Please design the holder that grips a laser welding head on a robot, 300 a year. Distances are from the robot's tool flange, along its axis.

The holder bolts to a block whose face is at 62 mm. Two M6 screws come out of it, 20 mm apart, reaching 12 mm, and two 6 mm pins, 40 mm apart, standing 8 mm proud: a round one on the right, which locates, and a diamond pin on the left, which only stops the holder from turning. All four are centred on the flange's axis, in one line square to the barrel. The head's barrel is 70 mm across, weighs 3 kg, and stands crosswise with its axis at 117 mm. A collar on the barrel, 74 mm across, must rest on the holder's top, as this sets the laser's focus. The head has to come out upwards after one screw is loosened.

A 9.5 mm rod for the wire guide hangs parallel to the head, at 180 mm and 14 mm to the right. It must be adjustable in height. Accelerations reach about 3 g.

The barrel must be held without marks and freed by one screw, so I use a slit band. It is milled from a 24 mm thick block of 6061-T6, as the outline, the 70 mm bore and the rod's hole all run the same way.

The band's wall is 7 mm, thin enough to flex. A 1.6 mm slit runs out through the far lug, where an M6 screw, 50 mm from the head's axis, draws it shut. One half of the lug has a plain hole and the other the thread. The band's top is flat, and the collar rests on it.

The lug is 44 mm wide and runs on to 192 mm, so it also holds the guide's rod in a 9.6 mm hole, with an M5 set screw from the end. The foot is 52 mm wide, to take the two pins outside the screws. Its pin holes are 9 mm deep, so that the faces meet first.

The part in build123d (millimetres):

```python
"""Head clamp. A slit band that one screw draws shut round the head; its lug carries the wire guide's rod.

x is the distance from the tool flange; z = 0 is the underside, 12 mm below the flange's axis."""

import math
from typing import NamedTuple
from build123d import *

class Holes(NamedTuple):
    """Like holes in the face that looks along `way` at `level`. kind: drilled, reamed, dowel (reamed, blind), tapped, blind (tapped) or flat (bottomed)."""
    way: str
    level: float
    spots: list
    d: float
    depth: float
    kind: str = "drilled"


class Seat(NamedTuple):
    """A round machined recess with its floor at `level`. `opening` is what is open before the cut; a fit gets a lead-in."""
    way: str
    level: float
    centre: tuple
    d: float
    height: float
    opening: float = 0
    fit: bool = False


class Flat(NamedTuple):
    """A machined plane at `level`, inside `corners`. A pocket has walls; any other flat runs out into the air."""
    way: str
    level: float
    corners: list
    height: float
    pocket: bool = False


def at_angles(angles, circle, centre=(0, 0)):
    return [(centre[0] + circle / 2 * math.cos(math.radians(a)), centre[1] + circle / 2 * math.sin(math.radians(a))) for a in angles]


def moved(spots, centre):
    return [(u + centre[0], v + centre[1], *rest) for u, v, *rest in spots]


def rect(u0, u1, v0, v1, r=0):
    return [(u0, v0, r), (u1, v0, r), (u1, v1, r), (u0, v1, r)]


LEAD_IN = 0.5
PITCH = {3: 0.5, 4: 0.7, 5: 0.8, 6: 1, 8: 1.25, 10: 1.5, 12: 1.75, 16: 2, 20: 2.5}
CLEAR = {3: 3.4, 4: 4.5, 5: 5.5, 6: 6.6, 8: 9, 10: 11, 12: 13.5, 16: 18}
CENTRE = (0, 0)
HEAD_BLOCK_END = 62
CLAMP_FOOT_SPOTS = [(-10, 0), (10, 0)]
HEAD_DOWEL = (6, 16)
CLAMP_DOWELS = [(-20, 0), (20, 0)]
HEAD_AT = (117, 0)
HEAD_D = 70
BAND_D = 84
BAND_HEIGHT = 24
LUG_HALF = 22
ROD_AT = (180, -14)
BAND_CORNERS = [(*corner, BAND_D / 2) for corner in at_angles((247.5, 292.5, 67.5, 112.5), BAND_D / math.cos(math.pi / 8), HEAD_AT)]
HEAD_CLAMP = [(HEAD_BLOCK_END, -26), (83.5, -26, 8), *BAND_CORNERS[:2], (154.5, -LUG_HALF, 8), (192, -LUG_HALF, 4), (192, LUG_HALF, 4), (154.5, LUG_HALF, 8), *BAND_CORNERS[2:], (83.5, 26, 8), (HEAD_BLOCK_END, 26)]
SLIT, PINCH_SPOT = (192, 1.6), (167, BAND_HEIGHT / 2)
HEAD_CLAMP_CUTS = [
    Seat("+Z", 0, HEAD_AT, HEAD_D, BAND_HEIGHT, fit=True), Holes("+Z", BAND_HEIGHT, [ROD_AT], 9.6, BAND_HEIGHT),
    Holes("-X", HEAD_BLOCK_END, moved(CLAMP_FOOT_SPOTS, (0, BAND_HEIGHT / 2)), 6, 14, "blind"), Holes("-X", HEAD_BLOCK_END, moved(CLAMP_DOWELS, (0, BAND_HEIGHT / 2)), HEAD_DOWEL[0], HEAD_DOWEL[1] / 2 + 1, "dowel"),
    Holes("+Y", LUG_HALF, [PINCH_SPOT], CLEAR[6], LUG_HALF), Holes("-Y", -LUG_HALF, [PINCH_SPOT], 6, LUG_HALF, "tapped"), Holes("+X", SLIT[0], [(ROD_AT[1], BAND_HEIGHT / 2)], 5, 9, "tapped"),
]
WAYS = {"+X": (1, 0, 0), "-X": (-1, 0, 0), "+Y": (0, 1, 0), "-Y": (0, -1, 0), "+Z": (0, 0, 1), "-Z": (0, 0, -1)}


def point(way, level, spot):
    u, v = spot[:2]
    return Vector(*{"X": (level, u, v), "Y": (u, level, v), "Z": (u, v, level)}[way[1]])


def facing(way, level, centre=CENTRE):
    """The plane at `level` whose z looks along `way`."""
    return Plane(point(way, level, centre), (0, 1, 0) if way[1] == "X" else (1, 0, 0), WAYS[way])


def segments(corners):
    """A closed outline as (start, end, middle); middle is None on a straight, and lies on the arc of a rounded corner."""
    turns = []
    for k, (u, v, *radius) in enumerate(corners):
        here, r = Vector(u, v), radius[0] if radius else 0
        back, on = ((Vector(*corners[(k + step) % len(corners)][:2]) - here).normalized() for step in (-1, 1))
        half = math.radians(back.get_angle(on)) / 2
        if r > 0:
            run = r / math.tan(half)
            turns.append((here + back * run, here + on * run, here + (back + on).normalized() * (r / math.sin(half) - r)))
        else:
            turns.append((here, here, None))
    found = []
    for turn, following in zip(turns, turns[1:] + turns[:1]):
        if turn[2] is not None:
            found.append(turn)
        if (following[0] - turn[1]).length > 1e-6:
            found.append((turn[1], following[0], None))
    return found


def outline(corners, way="+Z", level=0):
    """The sketch of those corners on a face."""
    place = lambda p: point(way, level, (p.X, p.Y))
    return Face(Wire([Edge.make_line(place(a), place(b)) if m is None else Edge.make_three_point_arc(place(a), place(m), place(b)) for a, b, m in segments(corners)]))


def prism(corners, axis, a, b):
    """The outline drawn out along the axis ("X", "Y" or "Z") from level a to level b."""
    return Solid.extrude(outline(corners, "+" + axis, a), Vector(WAYS["+" + axis]) * (b - a))


def rod(d, axis, a, b, centre=CENTRE):
    return Solid.make_cylinder(d / 2, abs(b - a), facing("+" + axis, min(a, b), centre))


def spun(profile, axis="Z", centre=CENTRE):
    """A profile of (radius, level) turned about the axis."""
    return Solid.revolve(facing("+" + axis, 0, centre) * outline(profile, "+Y"), 360, Axis(point("+" + axis, 0, centre), WAYS["+" + axis]))


def cutter(cut):
    """What a machined feature takes away."""
    axis, out = cut.way[1], sum(WAYS[cut.way])
    if isinstance(cut, Flat):
        return [prism(cut.corners, axis, cut.level, cut.level + out * cut.height)]
    if isinstance(cut, Seat):
        r, top = cut.d / 2, cut.level + out * cut.height
        mouth = [(r, top - out * LEAD_IN), (r + LEAD_IN, top)] if cut.fit else [(r, top)]
        return [spun([(0, cut.level), (r, cut.level), *mouth, (0, top)], axis, cut.centre)]
    r, end = cut.d / 2, cut.level - out * cut.depth
    if cut.kind in ("blind", "dowel"):
        core, floor = (r - PITCH[cut.d] / 2, end - out * 2.5 * PITCH[cut.d]) if cut.kind == "blind" else (r - 0.1, end - out)
        return [spun([(0, cut.level), (r, cut.level), (r, end), (core, end), (core, floor), (0, floor)], axis, spot) for spot in cut.spots]
    return [rod(cut.d, axis, cut.level, end, spot) for spot in cut.spots]


def machine(cuts):
    """Takes faces, seats and holes out of the part that is being built."""
    for cut in cuts:
        add(cutter(cut), mode=Mode.SUBTRACT)


def plate_piece(corners, thickness, openings=(), cuts=()):
    """A flat piece on z = 0, with the sketches of its openings."""
    with BuildPart() as piece:
        extrude(outline(corners), thickness, dir=(0, 0, 1))
        for opening in openings:
            extrude(opening, thickness, dir=(0, 0, 1), mode=Mode.SUBTRACT)
        machine(cuts)
    return piece.part


end, width = SLIT

result = plate_piece(HEAD_CLAMP, BAND_HEIGHT, [outline(rect(HEAD_AT[0], end + 1, -width / 2, width / 2))], HEAD_CLAMP_CUTS)
```
